This is the left side of a benchtop dispenser's base, 510 mm long between front and rear panels; measured from its lower, outer, front corner, it carries a 10 mm deck whose edge stands 29 mm in and whose underside is 104.5 mm up, a 1.5 mm sliding lid on that deck reaching out to 26 mm, and two feet with M8 studs 50 and 460 mm back, 19.5 mm in. A gantry column bolts to its outer face with M6 screws 391 and 474 mm back, 23 and 88 mm up, and two 5 mm dowels as far back as these, 56 mm up, with a cable way between them, 432.5 mm back, whose grommet is 27 mm across; an overrunning head can push that column sideways with 500 N, 392 mm up. M4 screws join the side to the deck's edge 25, 269, 440 and 490 mm back, 109.5 mm up; to the bottom panel 15, 175, 335 and 495 mm back, 19.5 mm in; to the front shell's lug, inside the wall, 18 mm back, 28 and 83 mm up; and to the rear panel 5 mm in, 18 and 90 mm up. Under the deck's edge, 35 mm in, a 5 mm dowel stands 465 mm back and an M4 screw holds an earth lead 269 mm back. The opposite side is a mirror image but for three more M4 threads under the deck's edge, for cable clips, the machine works indoors, and 400 left sides are needed a year.

Deck, lid and bottom panel all run the full length, so one section can hold them: an extrusion in 6063-T6, sawn to 510 mm. Turned end for end, the same section serves the opposite side, so one die makes 800 lengths a year.

The outer wall is 10 mm thick for the column's M6 threads. About the lower pair, 500 N × 369 mm / 65 mm is 2.8 kN, or 1.4 kN on each upper screw. A ledge 12 mm wide and 6 mm thick carries the deck. The solid head above it takes counterbored M4 screws into the deck's edge, and a slot 1.8 mm high guides the lid. An 8 mm foot along the bottom gives the M8 studs their thread.

The cable hole is 30 mm, which clears the 27 mm grommet. The holes are milled after sawing, and the dowel holes are reamed 0.02 mm under size for a press fit.

The model, in CadQuery:

```python
"""Left frame. Its outer face is x = 0, its front end y = 10 and its underside z = 22."""

import cadquery as cq

CLEAR = {3: 3.4, 4: 4.5, 5: 5.5, 6: 6.6, 8: 9}  # ISO 273 clearance holes
COUNTERBORE = {3: 6, 4: 8, 5: 9.5, 6: 11}
FIT, LEAD_IN = 0.02, 0.3  # press seats are reamed that much under, slip seats over; chamfer at their mouths
DOWEL = 5
BASE_W = 470
BASE_TOP = 140
FRAME_Y, FRAME_L, FRAME_W = 10, 510, 29
FOOT_H, BOTTOM_T, DECK_T = 20, 2, 10
DECK_Z = BASE_TOP - 3.5  # under the lids
FLOOR_Z = FOOT_H + BOTTOM_T
REAR_Y = FRAME_Y + FRAME_L
DECK_W = BASE_W - 2 * FRAME_W
FRAME_GROOVE = (10, 20, 1.5)  # from and to, inside the outer face; depth
FRAME_WALL, FRAME_FOOT, LEDGE_W, LEDGE_T = 10, 8, 12, 6
LEDGE_X, LEDGE_Z = (DECK_W - LEDGE_W) / 2, DECK_Z - DECK_T - LEDGE_T
SERVICE_YS = ((58, 258), (300, 432))
DECK_RIB_Y = (SERVICE_YS[0][1] + SERVICE_YS[1][0]) / 2
DECK_SCREW_Y = (35, DECK_RIB_Y, 450, 500)
DECK_DOWEL_Y = 475
DECK_SCREW_Z = DECK_Z - DECK_T / 2
DECK_LID_X = (56, 209)
DECK_LID_SLOT = 1.8
DECK_LID_PLAY = 0.5
BOTTOM_SCREW_IN, BOTTOM_SCREW_Y = 19.5, (25, 185, 345, 505)
FOOT_Y = (60, 470)
LUG_HOLE = 5
LUG_SCREWS = [(28, 50), (28, 105)]
REAR_FRAME_Z = (40, 112)
COLUMN_D = 115
COLUMN_Y = 385
COLUMN_BOLT_Y, COLUMN_BOLT_Z = (401, 484), (45, 110)
COLUMN_DOWEL = 5
DUCT_Y = COLUMN_Y + COLUMN_D / 2
DUCT_Z = 78
FRAME_DUCT_D = 30  # clears the lip of the column's grommet

COLUMN_BOLTS = [(y, z) for y in COLUMN_BOLT_Y for z in COLUMN_BOLT_Z]

near, far, deep = FRAME_GROOVE
ledge, lip, slot = DECK_Z - DECK_T, DECK_Z + DECK_LID_SLOT, BASE_W / 2 - DECK_LID_X[1] - DECK_LID_PLAY

# Extruded side of the base
frame = (
    cq.Workplane("XZ", origin=(0, FRAME_Y, 0))
    .polyline([
        (0, FLOOR_Z), (0, BASE_TOP), (near, BASE_TOP), (near, BASE_TOP - deep), (far, BASE_TOP - deep), (far, BASE_TOP),
        (FRAME_W, BASE_TOP),
        (FRAME_W, lip), (slot, lip), (slot, DECK_Z), (FRAME_W, DECK_Z),  # for a lid's edge
        (FRAME_W, ledge), (FRAME_W + LEDGE_W, ledge), (FRAME_W + LEDGE_W, LEDGE_Z), (FRAME_WALL, LEDGE_Z),
        (FRAME_WALL, FLOOR_Z + FRAME_FOOT), (FRAME_W, FLOOR_Z + FRAME_FOOT), (FRAME_W, FLOOR_Z),
    ])
    .close()
    .extrude(-FRAME_L)
    .edges(cq.selectors.NearestToPointSelector((0, FRAME_Y + FRAME_L / 2, BASE_TOP)))
    .fillet(1)
)

# Outer face, local axes (z, y)
frame = (
    frame.copyWorkplane(cq.Workplane("ZY"))
    .pushPoints([(DECK_SCREW_Z, y) for y in DECK_SCREW_Y])
    .cboreHole(CLEAR[4], COUNTERBORE[4], 4.5)
    .pushPoints([(z, y) for y, z in LUG_SCREWS])
    .cboreHole(LUG_HOLE, COUNTERBORE[4], 4.5)
    .pushPoints([(z, y) for y, z in COLUMN_BOLTS])
    .hole(6)
    .pushPoints([(DUCT_Z, y) for y in COLUMN_BOLT_Y])
    .cskHole(COLUMN_DOWEL - FIT, COLUMN_DOWEL - FIT + 2 * LEAD_IN, 90)
    .pushPoints([(DUCT_Z, DUCT_Y)])
    .hole(FRAME_DUCT_D)
)

# Ledge
frame = (
    frame.copyWorkplane(cq.Workplane("XY", origin=(0, 0, ledge)))
    .pushPoints([(BASE_W / 2 - LEDGE_X, DECK_RIB_Y)])
    .hole(4)
    .pushPoints([(BASE_W / 2 - LEDGE_X, DECK_DOWEL_Y)])
    .cskHole(DOWEL - FIT, DOWEL - FIT + 2 * LEAD_IN, 90)
)

# Foot
frame = (
    frame.copyWorkplane(cq.Workplane("XY", origin=(0, 0, FLOOR_Z + FRAME_FOOT)))
    .pushPoints([(BOTTOM_SCREW_IN, y) for y in BOTTOM_SCREW_Y])
    .hole(4)
    .pushPoints([(BOTTOM_SCREW_IN, y) for y in FOOT_Y])
    .hole(8)
)

# Rear end, local axes (z, x)
result = (
    frame.copyWorkplane(cq.Workplane("ZX", origin=(0, REAR_Y, 0)))
    .pushPoints([(z, FRAME_WALL / 2) for z in REAR_FRAME_Z])
    .hole(4, 12)
)
```
